- Makes a potentiometer follow a servo's output gear without any lost motion, over ±90°.
- Gear side: a round-ended slot, 5.4 × 3.0 mm, open downward. Take its closed top as the datum.
- Sensor side: a 2.0 mm shaft on the same axis, with two flats 1.2 mm apart over its last 2 mm. It comes up from below and ends 0.2 mm short of the datum.
- A bearing closes the space 1.8 mm below the datum.
- The only load is the drag of the wiper. Gear and shaft are never exactly in line or exactly to size.
- The part goes into the slot first; the shaft finds it later, unseen.
- 50,000 a year.

No lost motion between two parts that vary means the coupler must give way a little. I mould it in acetal, 0.05 mm clear a side, and let small crush ribs do the fitting.

Four ribs outside overlap the slot's walls by 0.045 mm each, and four inside overlap the shaft's flats by as much. Each has a tapered start on the side from which its partner comes, so both joints can be pushed together by hand. The shaft's hole is also chamfered, because nobody sees it enter.

The body is 1.5 mm high, 0.3 mm less than the space, so it is shut in and needs no fastening. It covers 1.3 mm of the flats, and its ribs grip about 0.8 mm of that, above their tapers.

It is only 4 mm long, with flat ends 0.7 mm clear of the slot's. The moulding gate sits on one of them, where its stub touches nothing. Both ends are alike, so it fits either way round.

The model, in build123d:

```python
"""Coupler. Crush ribs take up the play in the gear's slot and on the shaft's flats, so that the potentiometer follows without backlash.
z = 0 is the underside, where the shaft enters; the top, at z = 1.5, lies against the slot's closed top."""

from build123d import *

BEVEL = 0.2
CRUSH, CRUSH_R, CRUSH_LEAD = 0.045, 0.25, 0.3  # crush ribs: overlap, radius and length of the taper
BREAK = 0.1  # chamfer at the mouth of the shaft's hole
SLOT_L = 5.4
SLOT_W = 3.0
COUPLER_T, KEY_PLAY = 1.5, 0.1
GATE_ROOM = 0.7  # between the coupler's flat ends and the slot's, for the gate's vestige
COUPLER_L = SLOT_L - 2 * GATE_ROOM
OUTER_RIB_PITCH, INNER_RIB_PITCH = 1.8, 0.9  # crush ribs of the coupler
POT_SHAFT_D = 2.0
POT_FLATS = 1.2
BASE = (Align.CENTER, Align.CENTER, Align.MIN)
HANG = (Align.CENTER, Align.CENTER, Align.MAX)

rib_l, tip_r = COUPLER_T - CRUSH_LEAD - BEVEL, CRUSH_R - KEY_PLAY - CRUSH
with BuildPart() as coupler:
    with BuildSketch():
        SlotOverall(SLOT_L - KEY_PLAY, SLOT_W - KEY_PLAY)
        Rectangle(COUPLER_L, SLOT_W, mode=Mode.INTERSECT)  # both ends are flat, so that it fits either way round
    extrude(amount=COUPLER_T)
    chamfer(coupler.faces().sort_by(Axis.Z)[-1].edges(), BEVEL)
    with BuildSketch():  # takes the flats of the potentiometer's shaft
        Circle((POT_SHAFT_D + KEY_PLAY) / 2)
        Rectangle(SLOT_L, POT_FLATS + KEY_PLAY, mode=Mode.INTERSECT)
    extrude(amount=COUPLER_T, mode=Mode.SUBTRACT)
    chamfer(coupler.faces().sort_by(Axis.Z)[0].inner_wires()[0].edges(), BREAK)
    with GridLocations(OUTER_RIB_PITCH, SLOT_W + 2 * (CRUSH - CRUSH_R), 2, 2):
        Cylinder(CRUSH_R, rib_l, align=BASE)
        with Locations((0, 0, rib_l)):
            Cone(CRUSH_R, tip_r, CRUSH_LEAD, align=BASE)
    with Locations((0, 0, COUPLER_T - rib_l)), GridLocations(INNER_RIB_PITCH, POT_FLATS - 2 * (CRUSH - CRUSH_R), 2, 2):
        Cylinder(CRUSH_R, rib_l, align=BASE)
        Cone(tip_r, CRUSH_R, CRUSH_LEAD, align=HANG)

result = coupler.part
```
